- The rod carries the push of a water piston to a slotted lever that turns a toy's torso.
- Datum: the piston's pressure face on the bore's axis, at mid-stroke. Stroke is 4.5 mm each way.
- Bore: 12 mm, widening slightly toward its mouth.
- A given silicone seal, 4.5 mm long, grips a head of 8.2 mm between 1.2 and 2.7 mm, and a 6 mm neck behind it.
- Guide: a fixed opening 9.25 × 4.7 mm, from 17.9 to 20.4 mm. Its front and rear are separate pieces that close round the rod.
- Lever: 3.5 mm thick, with a 6.2 mm slot whose edges are bevelled by 0.8 mm on both faces. The slot's centre is 35.2 mm up and 11 mm to one side. The lever turns up to 32° each way about an axis inclined at 45°, so it tilts against the rod.
- Load: 96 N push when blocked, 10 N pull.
- Wet at the piston, oiled at the lever.
- 50,000 a year.

The lever tilts as it turns, so a plain pin would jam in its slot. A 6 mm ball has 0.2 mm of play there at any angle.

The ball stands 11 mm off the axis, which makes its arm the critical section. I taper the arm from 6.2 to 4.8 mm. Under 96 N the worst point, where the arm meets the rod's body 6.5 mm from the ball's centre, sees 624 N mm, or 27 MPa. ABS carries that for an occasional blocked stroke.

The offset also tries to tip the rod. Its body is a 9 × 4.4 mm blade that runs in the guide opening, and two round lands of 11.75 mm steady the lower end in the bore. The head and neck follow the seal.

Injection moulding makes blade, lands and ball in one shot. The parting plane runs through the middle of the blade and the ball, so everything draws without side cores.

CAD program (FreeCAD, mm):

```python
"""Waist rod. Its ball works the torso's slotted lever.
The origin is the middle of the piston's pressure face; +y runs up the bore, and the ball stands toward -x."""

import math
import FreeCAD as App
import Part
from FreeCAD import Vector

WALL = 1.5
GAP = 0.25                                # running play, on a diameter or end to end
SMALL_BORE, LARGE_BORE = 9, 12
BARREL_FLOOR = 4                          # from a side nozzle's axis to the bottom of the bore
DEAD_WATER = 0.8                          # left under a piston at the end of its stroke
SEAL_LONG = 4.5
HEAD_FROM, HEAD_TO = 1.2, 2.7             # the piston head inside the cap
HEAD_D, NECK_D = {SMALL_BORE: 5.2, LARGE_BORE: 8.2}, {SMALL_BORE: 3.6, LARGE_BORE: 6}
PISTON_LONG = 6
WAIST_NOZZLE_Z = -22.5
WAIST, WAIST_TILT, WAIST_SWING = (11, 11), 45, 32      # the inclined waist axis
WAIST_ROD_HALF = 4.5
WAIST_ROD_DEEP = 2.2
WAIST_CRANK = 11
WAIST_BALL = 6
WAIST_PIN_Z = WAIST[1] + WAIST[0] / math.tan(math.radians(WAIST_TILT))
WAIST_LIFT = WAIST_CRANK * math.tan(math.radians(WAIST_SWING / 2)) / math.sin(math.radians(WAIST_TILT))
WAIST_PISTON_Z = WAIST_NOZZLE_Z + BARREL_FLOOR + DEAD_WATER + WAIST_LIFT


def turned(origin, direction, rows):
    """A solid of revolution through rows of (distance along it, diameter)."""
    pieces = []
    for (s1, d1), (s2, d2) in zip(rows, rows[1:]):
        if s1 == s2:
            continue
        base = origin + direction * s1
        if d1 == d2:
            pieces.append(Part.makeCylinder(d1 / 2, s2 - s1, base, direction))
        else:
            pieces.append(Part.makeCone(d1 / 2, d2 / 2, s2 - s1, base, direction))
    return pieces[0].multiFuse(pieces[1:]).removeSplitter()


def piston_head(bore, end):
    head = HEAD_D[bore]
    return turned(Vector(0, 0, 0), Vector(0, 1, 0), [(HEAD_FROM, head - 0.6), (HEAD_FROM + 0.3, head), (HEAD_TO, head), (HEAD_TO, NECK_D[bore]), (end, NECK_D[bore])])


def land(y, d, long=WALL):
    """A round land on a rod; its faces are coned for draft."""
    return turned(Vector(0, 0, 0), Vector(0, 1, 0), [(y, 3), (y + 0.15, d), (y + long - 0.15, d), (y + long, 3)])


def piston(bore):
    """The head that the cap is stretched over, and the land behind it."""
    return [piston_head(bore, SEAL_LONG + 0.5), land(SEAL_LONG, bore - GAP)]


top, half, root = WAIST_PIN_Z - WAIST_PISTON_Z, WAIST_ROD_HALF, WAIST_BALL + 0.2

points = [(-half, PISTON_LONG - 0.5), (half, PISTON_LONG - 0.5), (half, top - 6), (0.5, top + 2), (-half, top + 2)]
profile = Part.makePolygon([Vector(x, y, -WAIST_ROD_DEEP) for x, y in points + points[:1]])
rod = Part.Face(profile).extrude(Vector(0, 0, 2 * WAIST_ROD_DEEP))

lands = piston(LARGE_BORE) + [land(7.8, LARGE_BORE - GAP)]
crank = turned(Vector(0, top, 0), Vector(-1, 0, 0), [(0, root - 2), (1, root), (half + 0.5, root), (WAIST_CRANK - 2.6, WAIST_BALL - 1.2), (WAIST_CRANK, WAIST_BALL - 1.2)])
ball = Part.makeSphere(WAIST_BALL / 2, Vector(-WAIST_CRANK, top, 0), Vector(1, 0, 0))

result = rod.multiFuse(lands + [crank, ball]).removeSplitter()
Part.show(result)
```
